Rain must not get under the removable deck of an outdoor robot between -30 and +40 °C. The deck is 366 mm wide and 561 mm long, and rests on hard stops that hold it 3.2 mm above the hull's rim. The rim is the top of an 8 mm plate along each side, flush with the deck's edge, the last 8 mm of a cover's flange at the front, and a flange that reaches 12 mm in from the deck's edge at the rear, where its bend rounds off the outer 4 mm. The deck's four corner screws sit about 160 mm in from its front and rear edges, so the corners can spring up a little. Midway between the corners, a mast's four screws, centred 57 mm in from the front edge, and a post's three, centred 29 mm in from the rear edge, hold the deck down too. It is opened for service. Forty seals are needed a year.

A one-piece frame has no joints to leak at the corners. It is laser-cut from self-adhesive closed-cell foam, so it stays on the deck when that is lifted and needs no tool of its own.

The strips follow the rim: 8 mm wide at the sides and front, 10 mm at the rear, where the frame stops 2 mm short of the deck's edge.

Thickness is the real choice. At 5 mm the foam is squeezed by 1.8 mm in the 3.2 mm gap, and a corner that springs up 1 mm still presses on it by 0.8 mm. A 4 mm foam would lose contact there. The foam must be soft: at 25 kPa the frame's 15,200 mm² pushes back with 380 N, which a 3 mm deck and its few screws can hold down.

The model, in CadQuery:

```python
"""Deck gasket."""

import cadquery as cq

HULL_W = 366
PLATE = 8
BEND_R = 2
WALL_X = HULL_W / 2 - PLATE  # inner face of the side plates
NOSE_Y = -285
NOSE_TOP = 44
TAIL_Y = 312
TAIL_TOP = 12
DECK_FRONT = -249
GASKET_T = 5

front, back = NOSE_Y + NOSE_TOP, TAIL_Y - TAIL_TOP
deck_back = TAIL_Y - BEND_R
gasket = (
    cq.Workplane("XY")
    .moveTo(0, (DECK_FRONT + deck_back) / 2)
    .rect(HULL_W, deck_back - DECK_FRONT)
    .moveTo(0, (front + back) / 2)
    .rect(2 * WALL_X, back - front)
    .extrude(GASKET_T)
    .edges("|Z")
    .fillet(2)
)

result = gasket
```
